- Carries a robot's wrist and the two motors that drive it. The whole forearm rolls about its long axis, J4.
- Datum: the J4 reducer's output face, with distances forward along J4.
- Rear: the reducer has a 60 mm pilot and eight M3 threads on a 54 mm circle. An 18 mm wiring tube on J4 is fixed to this part.
- Front: the wrist tilts ±135 degrees about J5, a crosswise axis at 184.5 mm. It needs a gap of 62 mm. Its 60 mm tool flange ends 65 mm from J5. Two bearing caps hold the wrist, with 36 mm spigots through the cheeks, seated 34 and 37 mm from the middle. Each has four M3 screws on a 47 mm circle: at the 34 mm seat they pass through the cheek into the wrist's reducer, at the other they hold in the cheek.
- Two motors, 40 mm square and 70 mm long, drive J5's axis by belts, one on each side, over 96 and 139.5 mm. Each hangs on a plate that seats 33 mm from the middle, on two M4 screws 54 mm apart.
- Covers close both sides, 43 mm from the middle.
- Top: a connector plate for wires and air, 76 mm wide and 33 mm long, sits 38 mm above J4 at the rear, on two M3 screws 60 mm apart.
- Load: 120 N at the flange, so 30 N m at the datum.
- 1,500 a year.

This link is a fork in front and a motor box behind, so it is cast in A356 round sand cores and then machined.

The motors lie crosswise, one facing each side. Their centres are 43.5 mm apart, which leaves 3.5 mm between the bodies. Each belt runs in a shallow tray outside its cheek.

The flange's edge sweeps back (65 + 30) / √2 = 67.2 mm from J5 at full tilt. The fork's throat stays as cast, and a sand core can put it 1 mm out: at 68 mm behind that axis it would leave only 0.8 mm, and the flange could strike it. So the throat lies 69 mm behind J5. The flange clears it by 1.8 mm, or by 0.8 mm with the core 1 mm out, and the wall to the motors is 3.5 mm. The cheeks are milled 62 mm apart.

The eight screws into the reducer can't be reached from outside. Their heads sit on the inside of an 8.5 mm rear wall, and 6.5 mm holes through the throat pass the screws and the key. Rubber plugs then shut the holes, 5 mm long so that they miss the motors, which go in afterwards. A flat deck on top, with a window in it, leads wires and air to a connector plate.

CAD program (build123d, mm):

```python
"""Forearm, with -x forward, z up and J4 on the x axis. The brief's datum lies at x = -65.5, and J5 at x = -250."""

import math
from functools import cache
from types import SimpleNamespace as Sizes
from typing import NamedTuple
from build123d import *

def polar(radius, angle, centre=(0, 0)):
    return centre[0] + radius * math.cos(math.radians(angle)), centre[1] + radius * math.sin(math.radians(angle))


def bolt_circle(pcd, count, start=0, centre=(0, 0)):
    return [polar(pcd / 2, start + 360 * k / count, centre) for k in range(count)]


def swung(spots, angle, centre):
    """Spots or nodes, turned by angle and moved to centre."""
    return [(*polar(math.hypot(a, b), angle + math.degrees(math.atan2(b, a)), centre), *rest) for a, b, *rest in spots]


def mirrored(half, axis=0):
    """The half, then its mirror image in the first (0) or second (1) coordinate."""
    return [*half, *((a if axis else -a, -b if axis else b, *rest) for a, b, *rest in half[::-1])]


def rounded(corners, radius=0):
    """Nodes (centre, radius; negative where hollow) of a counter-clockwise polygon with filleted corners."""
    nodes = []
    for before, corner, after in zip([corners[-1], *corners], corners, [*corners[1:], corners[0]]):
        r, here = corner[2] if len(corner) > 2 else radius, Vector(corner[:2])
        back, on = (Vector(before[:2]) - here).normalized(), (Vector(after[:2]) - here).normalized()
        centre = here + (back + on) * (r / abs(on.cross(back).Z))
        if not nodes or math.dist(nodes[-1][:2], (centre.X, centre.Y)) > 1e-6:
            nodes.append((centre.X, centre.Y, math.copysign(r, on.cross(back).Z)))
    return nodes


def oblong(a0, a1, b0, b1, radius=0):
    return rounded([(a0, b0), (a1, b0), (a1, b1), (a0, b1)], radius)


class Holes(NamedTuple):
    """Round features in a face that looks along way. Kinds: drill, sink (countersunk), tap (blind), nut (tapped through),
    ream (blind), socket (reamed to its floor), recess (flat floor), plunge (a scallop), bore, seat (bored, with lead-in), spigot (milled round the outside),
    groove (for a snap ring), lead-in and flare (a chamfer or a radius of that depth, on a bore that is cut from its other end or before)."""
    name: str
    kind: str
    way: str
    level: float
    spots: list
    d: float
    depth: float
    at: Location = None


class Pocket(NamedTuple):
    """A milled face or window: all within the nodes goes, from level up by height."""
    name: str
    way: str
    level: float
    nodes: list
    height: float
    at: Location = None


FOREARM = 250
CENTRE = [(0, 0)]
J5_AT = (-FOREARM, 0)
DRAFT, MOULD_DRAFT = math.tan(math.radians(1.1)), math.tan(math.radians(2))
STOCK = 1.5  # on cast faces that are machined
CAST_FILLET = 1.6
LEAD_IN = 0.4  # chamfer of seats, spigots and shaft ends
SPIGOT_ROOM = 6
SLIP = 0.03
MARK = Sizes(wide=3.2, deep=0.8)  # two such grooves line up at each joint's zero
PITCH = {2.5: 0.45, 3: 0.5, 4: 0.7, 5: 0.8, 6: 1, 8: 1.25, 10: 1.5, 16: 2, 20: 2.5}
CLEAR = {2.5: 2.9, 3: 3.4, 4: 4.5, 5: 5.5, 6: 6.6, 8: 9, 10: 11}
SUNK_HEAD = 2.24  # ISO 10642, times the thread
HAT = {25: Sizes(od=110, pcd=102, start=15, ring=22, spline=85, spline_pcd=77, count=16, screw=4, flex=62, width=35, cord=1.5, rings=(88, 65), bore=14, hub=(30, 12), grub=5),
       20: Sizes(od=90, pcd=84, start=0, ring=19, spline=70, spline_pcd=62, count=16, screw=3, flex=50, width=28.5, cord=1.5, rings=(73, 53), bore=12, hub=(28, 8), grub=4),
       17: Sizes(od=80, pcd=74, start=15, ring=11, spline=60, spline_pcd=54, count=8, screw=3, flex=43, width=19.5, cord=1, rings=(64, 46), bore=25, hub=(34, 2), grub=3)}
UNIT = Sizes(width=19, hub=36, pcd=47, output=bolt_circle(24, 8, 22.5), od={"J5": 60, "J6": 55}, proud=2.6, pilot=2.2, dowels=bolt_circle(24, 2, 135), cam=(10, 16), cord=1)  # size 14
BELT = {"J1": Sizes(small="30", large="48", span=89.6, width=9), "J2": Sizes(small="30", large="48", span=115.2, width=9),
        "J3": Sizes(small="25", large="35", span=160.4, width=9), "J4": Sizes(small="30 narrow", large="39", span=45.5, width=6),
        "J5": Sizes(small="20", large="26", span=96, width=6), "J6": Sizes(small="20", large="20 plain", span=139.5, width=6)}
SMALL_PLATE = Sizes(thick=3, slots=[(0, 27), (0, -27)], nodes=mirrored([(1.5, -27, 5.5), (15.5, -17, 5.5), (15.5, 17, 5.5), (1.5, 27, 5.5)]))
TIE_CLAMP = Sizes(window=[(0, 0, 8)], thick=2.5, screw=(27, 0))  # either side of J4


def spline_bolts(size, centre=(0, 0)):
    return bolt_circle(HAT[size].spline_pcd, HAT[size].count, 180 / HAT[size].count, centre)


def origin_mark(way, surface, ends, stock=0.5):
    return Pocket("origin mark", way, surface + MARK.deep * (1 if way[0] == "-" else -1), [(*end, MARK.wide / 2) for end in ends], MARK.deep + stock)


RIM_WALL = 4
ELBOW_BACK = 54
STEADY = Sizes(thick=4, play=0.1, screws=[(36, -7), (36, 7)], dowels=[(47, -9), (47, 9)])  # centres the cable sleeve's free end
SLEEVE = Sizes(d=18, wall=1, front=-73, back=ELBOW_BACK + STEADY.thick + 0.5)
V_RING = Sizes(d=24, wide=4.5, track=20)  # VA-18: keeps the J4 grease out of the hollow shaft; its lip runs on the wave generator's ground face, which is flat from the track's bore to 31
FORE_BACK, THROAT = -64, -181  # the throat stays as cast: 1.8 behind the flange's sweep, as a sand core can put it 1 out
FORE_RIM, FORE_GAP = 43, 31
FORE_DECK, FORE_TOP, FORE_WALL = 38, 46, 3.5
FORE_INSIDE, MOTOR_LEDGE, FORE_FLOOR, CAP_SEAT, FORE_EARTH = -74, 33, 35, {"J5": 34, "J6": 37}, (-133, 31)
FORE_EDGE = [(-97, FORE_DECK, 30), (-140, FORE_TOP, 30), (-176, FORE_TOP, 10), (-216, 31, 90), (-FOREARM - 31, 31, 31)]
TROUGH = Sizes(half=37, ramp=[(-148, FORE_TOP + STOCK), (-105, FORE_DECK + STOCK)])  # leads down to the user plate, between two ribs
FORK_STEP, FORK_BLEND = -219, 3  # behind the milled cheeks, the fork's edges are cast round
FORE_SCREWS = [(-70, 0), (-277, 0), *mirrored([(-174, 41.5), (-238, 27)], 1)]
CAP_BOLTS = bolt_circle(UNIT.pcd, 4, 45)
WRIST_MOTORS = {joint: (BELT[joint].span - FOREARM, 0) for joint in ("J5", "J6")}
USER = Sizes(front=-98, half=38, high=21, wall=2.5, screws=mirrored([(-70, 30)], 1), air=mirrored([(30, 6.5), (21, 12)]), tilt=8, front_wall=7)
FORE_THREADS = [(-165, 46.5), (-246, 31.5)]
DRIVER_WAY = Sizes(d=6.5, plug=5)  # each J4 bolt passes on its key; the plugs lie flush with the throat, which the flange sweeps, and end short of the J5 motor
THROAT_BOSS = Sizes(d=14, face=THROAT - 5)
THROAT_HOLES = [Holes("ways for the J4 bolts", "drill", "-X", THROAT - 3, spline_bolts(17), DRIVER_WAY.d, 14), Holes("bolt in the throat", "nut", "-X", THROAT_BOSS.face, CENTRE, 8, 9)]
CLIP = Sizes(x=-151, seat=45.7, foot=2.5, screw=(0, 18), way=56, tubes=9)
FORE_CUTS = [
    *(cut for s, way, joint, other in ((1, "+Y", "J5", "J6"), (-1, "-Y", "J6", "J5")) for cut in (
        Pocket("cover face", way, s * FORE_RIM, oblong(-315, -30, -80, 80, 30), STOCK),
        Pocket("motor plate seat", way, s * MOTOR_LEDGE, swung([(a, b, r + 1.2) for a, b, r in SMALL_PLATE.nodes], 0, WRIST_MOTORS[joint]), 3),
        Holes("motor plate bolts", "tap", way, s * MOTOR_LEDGE, swung(SMALL_PLATE.slots, 0, WRIST_MOTORS[joint]), 4, 7.5),
        Pocket("way for the other motor's leads", way, s * 26, swung(oblong(-13, 18, 15, 31, 4.2), 0, WRIST_MOTORS[other]), FORE_FLOOR - 26),
        Pocket("bearing cap seat", way, s * CAP_SEAT[joint], swung(oblong(-22, 24, -22, 22, 10), 0, J5_AT), 3),
        Holes("bearing cap bore", "seat", way, s * CAP_SEAT[joint], [J5_AT], UNIT.hub + 0.1, CAP_SEAT[joint] - FORE_GAP + 2),  # the caps find the wrist's axis before they are bolted
        Holes("bearing cap bolts", "drill" if joint == "J5" else "nut", way, s * CAP_SEAT[joint], swung(CAP_BOLTS, 0, J5_AT), CLEAR[3] if joint == "J5" else 3, CAP_SEAT[joint] - FORE_GAP + 2),
        Pocket("seat of the J4 bolts", way, -s * 0.5, oblong(-88, FORE_INSIDE, -33.5, 33.5, 5.5), FORE_RIM + 0.5),
        Holes("cover screws", "tap", way, s * FORE_RIM, FORE_SCREWS, 3, 7))),
    Holes("earth stud", "nut", "+Y", FORE_FLOOR, [FORE_EARTH], 4, 8),
    Pocket("rear face", "+X", FORE_BACK, oblong(-80, 80, -80, 80, 30), 4),
    Holes("circular spline pilot", "seat", "+X", FORE_BACK, CENTRE, HAT[17].spline, 1.5),
    Holes("V-ring room", "recess", "+X", FORE_BACK - 1.5, CENTRE, V_RING.d + 2, V_RING.wide - 1.5),
    Holes("harness bore", "recess", "+X", FORE_BACK - V_RING.wide, CENTRE, SLEEVE.d - 2 * SLEEVE.wall, 6),
    Holes("sleeve seat", "seat", "+X", FORE_BACK - V_RING.wide, CENTRE, SLEEVE.d + SLIP, FORE_BACK - V_RING.wide - SLEEVE.front),
    Holes("J4 bolts", "drill", "+X", FORE_BACK - 1.5, spline_bolts(17), CLEAR[3], 9),
    Holes("tie clamp screw", "nut", "+X", FORE_BACK - 1.5, [TIE_CLAMP.screw], 3, 9),
    Pocket("fork cheeks", "+Z", -36, oblong(-300, -210, -FORE_GAP, FORE_GAP, 8.5), 72),
    Pocket("user plate face", "+Z", FORE_DECK, oblong(USER.front - 2.5, -54, -USER.half - 0.6, USER.half + 0.6, 5.2), FORE_TOP + 1 - FORE_DECK),
    Pocket("user window", "+Z", 31, oblong(-90, -76, -32, 32, 6), 7),
    Holes("user plate screws", "tap", "+Z", FORE_DECK, USER.screws, 3, 7),
    Pocket("hose clip seat", "+Z", CLIP.seat, oblong(CLIP.x - 5.5, CLIP.x + 5.5, -15.5, 24, 3.2), 2),
    Holes("hose clip screw", "nut", "+Z", CLIP.seat, [(CLIP.x, CLIP.screw[1])], 3, 5),
    origin_mark("+Z", FORE_EDGE[-1][1], [(-FOREARM, -34), (-FOREARM, -30)]),
    *(Holes("accessory threads", "tap", "+Z", z, mirrored([(x, 39)], 1), 4, 5) for x, z in FORE_THREADS)]


def point(axis, level, a, b):
    return Vector({"X": (level, a, b), "Y": (a, level, b), "Z": (a, b, level)}[axis[-1]])


def heading(way):
    return point(way, -1 if way[0] == "-" else 1, 0, 0)


def outline(nodes, axis="Z", level=0, grow=0):
    """A sketch of arcs round the nodes, joined by their tangents."""
    if len(nodes) == 1:
        a, b, r = nodes[0]
        return Face(Wire.make_circle(r + grow, Plane(point(axis, level, a, b), z_dir=heading(axis))))
    normals = [math.degrees(math.atan2(q[1] - p[1], q[0] - p[0]) - math.acos((p[2] - q[2]) / math.dist(p[:2], q[:2]))) for p, q in zip(nodes, [*nodes[1:], nodes[0]])]
    arcs = []
    for (a, b, r), start, end in zip(nodes, [normals[-1], *normals], normals):
        sweep = (end - start) % 360 if r >= 0 else -((start - end) % 360)
        arcs.append([point(axis, level, *polar(r + grow, start + sweep * t, (a, b))) for t in (0, 0.5, 1)])
    edges = []
    for arc, following in zip(arcs, [*arcs[1:], arcs[0]]):
        if (arc[0] - arc[2]).length > 1e-6:
            edges.append(Edge.make_three_point_arc(*arc))
        edges.append(Edge.make_line(arc[2], following[0]))
    return Face(Wire(edges))


def prism(nodes, axis, start, end, grow=0):
    return Solid.extrude(outline(nodes, axis, start, grow), point(axis, end - start, 0, 0))


def lofted(nodes, axis, *sections):
    """A ruled loft through (level, growth) of one outline."""
    return Solid.make_loft([outline(nodes, axis, level, grow).outer_wire() for level, grow in sections], ruled=True)


def drawn(nodes, y0, y1, true_at, parting=0):
    """A cast body along y with draft from the parting; it has the nodes' size at y = true_at."""
    return lofted(nodes, "Y", *((y, (abs(true_at - parting) - abs(y - parting)) * DRAFT) for y in sorted({y0, y1, min(max(parting, min(y0, y1)), max(y0, y1))})))


def hollow(nodes, floor, mouth, grow=0):
    """A cast pocket along y that widens toward its mouth."""
    pocket = lofted(nodes, "Y", (floor, grow - abs(mouth - floor) * MOULD_DRAFT), (mouth, grow))
    return pocket.fillet(CAST_FILLET, pocket.edges().filter_by_position(Axis.Y, floor - 0.01, floor + 0.01))


def core_block(nodes, axis, start, end):
    """A body of sand with rounded ends."""
    block = prism(nodes, axis, start, end)
    return block.fillet(2.5, [edge for face in block.faces() if abs(face.normal_at().dot(heading(axis))) > 0.99 for edge in face.edges()])


def pad(nodes, root, top, axis="Y"):
    return lofted(nodes, axis, (root, abs(top - root) * MOULD_DRAFT), (top, 0))


def boss(spot, radius, root, top, axis="Y"):
    return pad([(*spot, radius)], root, top, axis)


def half_section(profile):
    """A sketch of (radius, z) corners, each with an optional fillet, to revolve about z."""
    area = sum(p[0] * q[1] - q[0] * p[1] for p, q in zip(profile, [*profile[1:], profile[0]]))
    corners = profile if area > 0 else profile[::-1]
    return outline(rounded(corners) if any(len(p) > 2 for p in corners) else [(*p, 0) for p in corners], "Y")


def turned(profile):
    return Solid.revolve(half_section(profile), 360, Axis.Z)


def rod(axis, spot, d, start, end):
    return prism([(*spot, d / 2)], axis, start, end)


def cut(*tools):
    add(list(tools), mode=Mode.SUBTRACT)


def drill_point(d):
    return d / 2 / math.tan(math.radians(70))


def pilot_hole(holes):
    """Diameter and depth of the drilling under a blind thread or reamed hole."""
    return (holes.d - PITCH[holes.d], holes.depth + 2.5 * PITCH[holes.d]) if holes.kind == "tap" else (round(holes.d - 0.2, 1), holes.depth + 1)


def hole_profile(holes):
    r, deep = holes.d / 2, -holes.depth
    if holes.kind in ("tap", "ream"):
        d, depth = pilot_hole(holes)
        return [(0, 0), (r, 0), (r, deep), (d / 2, deep), (d / 2, -depth), (0, -depth - drill_point(d))]
    if holes.kind == "spigot":
        return [(r - LEAD_IN, 0), (r + SPIGOT_ROOM, 0), (r + SPIGOT_ROOM, deep), (r, deep), (r, -LEAD_IN)]
    if holes.kind == "lead-in":
        return [(0, 0), (r - deep, 0), (r, deep), (0, deep)]
    if holes.kind == "flare":
        return [(0, 1), (r - deep + 1, 1), (r - deep + 1, 0), (r, 0, holes.depth), (r, deep - 1), (0, deep - 1)]
    if holes.kind == "sink":
        head, r = holes.d * SUNK_HEAD / 2, CLEAR[holes.d] / 2
        return [(0, 0), (head, 0), (r, r - head), (r, deep), (0, deep)]
    mouth = [(r + LEAD_IN, 0), (r, -LEAD_IN)] if holes.kind == "seat" else [(r, 0)]
    return [(0, 0), *mouth, (r, deep), (0, deep)]


def machine(cuts):
    """Takes each milled face and pattern of holes from the piece being built."""
    for item in cuts:
        if isinstance(item, Pocket):
            tools = [Solid.extrude(outline(item.nodes, item.way, item.level), heading(item.way) * item.height)]
        else:
            tool = turned(hole_profile(item))
            tools = [Plane(point(item.way, item.level, *spot), z_dir=heading(item.way)).location * tool for spot in item.spots]
        cut(*(tool if item.at is None else item.at * tool for tool in tools))


def scoop(tip, slope, side, radius, grow=0, length=170):
    """A round hollow whose lowest line runs through tip (x, z) at slope."""
    x, z = polar(-30, slope, polar(radius, slope + 90 * side, tip))
    return Solid.make_cylinder(radius + grow, length, Plane((x, 0, z), x_dir=point("Y", 0, *polar(1, slope + 90 * side)), z_dir=point("Y", 0, *polar(1, slope))))


def blended(skin, core, radius, where):
    """The core's share of the skin, with the rim that it leaves there rounded."""
    body = (skin - core).solid()
    rim = body.edges().filter_by(lambda edge: where(edge @ 0.5) and all(shape.shell().distance_to(edge @ 0.5) < 0.001 for shape in (skin, core)))
    return skin - body.fillet(radius, rim)


def belt_room(nodes, screws, floor, rim, wall=RIM_WALL, boss_r=5):
    """The cast pocket under a side cover, less the bosses of its screws."""
    mouth = rim + math.copysign(STOCK + 1, rim)
    with BuildPart() as room:
        add(hollow(nodes, floor, mouth, -wall))
        cut(*(boss(spot, boss_r, floor, mouth) for spot in screws))
    return room.part


def fore_side(back, corner=5):
    return rounded(mirrored([(back, FORE_DECK, corner), *FORE_EDGE], 1))


@cache
def forearm_skin():
    back = FORE_BACK + STOCK
    with BuildPart() as skin:
        add(drawn(rounded([(back, FORE_TOP, 2), *mirrored([(back, FORE_DECK, 2), *FORE_EDGE], 1)[3:]]), -FORE_RIM - STOCK, FORE_RIM + STOCK, FORE_RIM))
        add(drawn(rounded([(-150, -45.5), (FORE_BACK + 1, -45.5), (FORE_BACK + 1, -20), (-150, -20)], 4), -33, 33, FORE_RIM))
        for side in (1, -1):
            cut(belt_room(fore_side(FORE_INSIDE + FORE_WALL - STOCK, 9), FORE_SCREWS[1:], side * FORE_FLOOR, side * FORE_RIM, FORE_WALL, 3.8))
            add([pad(nodes, side * (FORE_FLOOR - 1), side * (FORE_RIM + STOCK)) for nodes in (oblong(-179, -161, 37, 44, 1.5), oblong(-250, -233, 22.8, 30, 1.5))])
        add(pad(swung(rounded(mirrored([(21, 29, 2), (-29, 29, 28)], 1)), 0, J5_AT), 1 - FORE_FLOOR, -CAP_SEAT["J6"] - 1))
    return skin.part


@cache
def forearm_cores():
    """The fork, with stock on its cheeks; the room of both wrist motors; and the trough on top."""
    with BuildPart() as room:
        add(core_block(rounded([(FORE_INSIDE - STOCK, -40), (FORE_INSIDE - STOCK, 33), (-100, 33), (-140, 41), (-154, 41), (-177.5, 24), (-177.5, -24), (-154, -40)], 4), "Y", -27, 27))
        add(prism(oblong(-176.5, -80, -21.5, 21.5, 4), "Y", -65, 65))
    with BuildPart() as gap:
        extrude(outline(rounded(mirrored([(-310, STOCK - FORE_GAP, 0), (FORK_STEP - 3, STOCK - FORE_GAP, 0), (FORK_STEP, -FORE_GAP - 0.3, 0), (THROAT, -FORE_GAP - 0.3, 10)], 1)), "Z", -70), 140, dir=(0, 0, 1))
        for side in (1, -1):
            add(scoop((-157, 47 * side), 180 + 35 * side, -side, FORE_GAP - 0.5, length=75))
        cut(rod("X", (0, 0), THROAT_BOSS.d, THROAT_BOSS.face, THROAT + 1))
    trough = core_block(rounded([*TROUGH.ramp, (-55, TROUGH.ramp[1][1]), (-55, 60), (TROUGH.ramp[0][0] - 10, 60)], 4), "Y", -TROUGH.half, TROUGH.half)
    return [blended(forearm_skin(), gap.part, FORK_BLEND, lambda spot: spot.X > FORK_STEP), room.part, trough]


with BuildPart() as forearm:
    add(forearm_skin())
    cut(*forearm_cores())
    machine(FORE_CUTS + THROAT_HOLES)

result = forearm.part
```
